A micro servo opens a plate clamp by swinging a pin against a cam arm. Please design the crank that carries the pin.

Datum is the servo's output axis and the 6 mm shoulder on its shaft. Above the shoulder stands a 25-tooth spline, 5.0 mm over the tips, 4.5 mm at the roots and 2.8 mm long, with an M2.5 thread in its end and a 6 mm washer. The pin is a 3 mm dowel on an 8 mm radius and must meet the cam arm between 5.6 and 7.6 mm up. The swing is 150°.

The servo case lies 1.4 mm below the shoulder, the head of a fixing screw under the crank's path only 0.3 mm below it, and a moving table 3.6 mm above it, which is open only over the washer, its screw and the pin's path. A spinning counterweight passes 13.5 mm from the axis. The servo can stall at 0.5 N m, which is 63 N at the pin with the crank square to its push. It is more toward the open end, where the crank stands at dead centre to the cam arm and the clamp's springs press on the pin with 20 N. 400 a year.

Stall torque sets the strength: 63 N at the pin with the crank square to its push, more near dead centre, and the crank must not slip on its spline. A broached spline in stainless 303 takes that without relying on friction, with 0.04 mm of play on diameter so it slides on.

The crank is a flat plate 3 mm thick, milled in outline. That is 0.2 mm more than the spline's length, so the washer clamps the crank and not the shaft's end, and it leaves 0.6 mm under the moving table. The hub has a 4.2 mm radius, 1.7 mm beyond the spline tips.

The dowel is pressed into a 2.98 mm hole, flush below, so that it passes 0.3 mm over the screw head. It stands 3.6 mm from the crank's top to the middle of the cam arm, so at stall with the crank square it bends with 63 × 3.6 = 227 N mm, about 86 MPa. If the cam jams 10° before dead centre, the pin gets 0.5 / (0.008 × sin 10°) = 360 N and about 490 MPa, too much to trust to a soft dowel. Over the last 30° the controller must therefore cut the servo off at 0.15 N m, which makes that 108 N and 147 MPa; the springs need at most 20 N × 4 mm = 0.08 N m there. That alone is not enough, for a jam 3° before dead centre still gives 0.15 / (0.008 × sin 3°) = 358 N and about 490 MPa. The soft dowel must therefore also give way to a hardened one of the same size, ISO 8734 3 × 8. The end radius of 3 mm leaves 1.5 mm round the dowel. The crank then reaches 11 mm and misses the counterweight by 2.5 mm.

The model, in CadQuery:

```python
"""Servo crank. The output axis is Z; the shaft's shoulder is at z = 29.4."""

from math import cos, radians, sin
import cadquery as cq


def polar(radius, angle):
    return radius * cos(radians(angle)), radius * sin(radians(angle))


SEAT_PLAY = 0.04
DOWEL_SEAT = 2.98
CRANK_R = 8
CRANK_Z = 29.4
CRANK_T = 3
CRANK_HUB_R = 4.2
CRANK_END_R = 3
SPLINE_TEETH = 25
SPLINE_D = (5, 4.5)


def level(z):
    return cq.Workplane("XY", origin=(0, 0, z))


def spline(play=0):
    return [polar((SPLINE_D[k % 2] + play) / 2, 180 * k / SPLINE_TEETH) for k in range(2 * SPLINE_TEETH)]


arm = (
    level(CRANK_Z)
    .center(CRANK_R / 2, 0)
    .slot2D(CRANK_R + 2 * CRANK_END_R, 2 * CRANK_END_R)
    .extrude(CRANK_T)
)
seat = level(CRANK_Z).polyline(spline(SEAT_PLAY)).close().extrude(CRANK_T)
dowel_hole = level(CRANK_Z).center(CRANK_R, 0).circle(DOWEL_SEAT / 2).extrude(CRANK_T)

crank = (
    level(CRANK_Z)
    .circle(CRANK_HUB_R)
    .extrude(CRANK_T)
    .union(arm)
    .cut(seat)
    .cut(dowel_hole)
)

result = crank
```
